Four cables, 5 and 6 mm thick, run through the hollow shaft of a robot's reducer. That shaft spins at up to 4,500 rpm, and the cables must never touch it. Datum: the reducer's output face, z toward the output.
- The spinning bore is 29 mm in diameter and ends at z = -90.5. Six M3 screw heads stand 3 mm out of that end, to z = -93.5, on a 35.5 mm circle, and spin with it.
- The output member turns only ±195° and has a recess of Ø44 × 4 mm against the datum face, then a Ø38 hole up to z = 11.
- The reducer's output face has a Ø35 hole.
- At the rear a rounded mouthpiece, 42 mm across, is pushed on over the last 8 mm. It must stay clear of the spinning shaft.
- The cables twist and rub inside. Plugs up to 16 mm across must pass.
- 400 a year.

The sleeve turns with the slow output member, so the cables inside only twist and never meet the fast bore. I turn it from acetal, which is slippery for the cables and won't score the shaft if it ever touches.

A 29 mm bore doesn't leave much. The tube is 27 mm outside, with 1 mm of air all round, and 23 mm inside, so a 16 mm plug passes. That gives a 2 mm wall.

A collar of Ø43.4 × 4 mm fills the recess and is held by the two faces, without a screw. A Ø37.9 spigot in the 38 mm hole keeps the long tube central. Its front edge is broken by 2 mm where the cables leave.

The tube reaches back to z = -104. With 8 mm for the mouthpiece, 5.5 mm stays free to the spinning end, and 2.5 mm to the screw heads on it.

The model, in FreeCAD:

```python
"""Cable sleeve."""

import FreeCAD as App
import Part
from FreeCAD import Vector

WIDE_FIT = 0.12  # play of the spigot in the 38 mm hole, on the diameter
NECK_WEB = 11
NECK_HOLE = 38
SLEEVE_D, SLEEVE_BORE, SLEEVE_L, SLEEVE_COLLAR = 27, 23, 104, (44, 4)


def chamfered(profile):
    """A turned piece's half section as points; a corner (r, z, c) is broken by c."""
    points = []
    for before, corner, after in zip(profile[-1:] + profile[:-1], profile, profile[1:] + profile[:1]):
        here = Vector(corner[0], 0, corner[1])
        if len(corner) > 2:
            for other in (before, after):
                along = (Vector(other[0], 0, other[1]) - here).normalize()
                points.append(here + along * corner[2])
        else:
            points.append(here)
    return points


def half_section(profile):
    points = chamfered(profile)
    return Part.Face(Part.makePolygon(points + points[:1]))


SLEEVE_PROFILE = [(SLEEVE_BORE / 2, -SLEEVE_L), (SLEEVE_D / 2, -SLEEVE_L, 0.5), (SLEEVE_D / 2, 0), (SLEEVE_COLLAR[0] / 2 - 0.3, 0, 0.3), (SLEEVE_COLLAR[0] / 2 - 0.3, SLEEVE_COLLAR[1], 0.3),
                  ((NECK_HOLE - WIDE_FIT) / 2, SLEEVE_COLLAR[1]), ((NECK_HOLE - WIDE_FIT) / 2, NECK_WEB + 1, 1), (SLEEVE_BORE / 2, NECK_WEB + 1, 2)]

sleeve = half_section(SLEEVE_PROFILE).revolve(Vector(0, 0, 0), Vector(0, 0, 1), 360)

result = sleeve
Part.show(result)
```
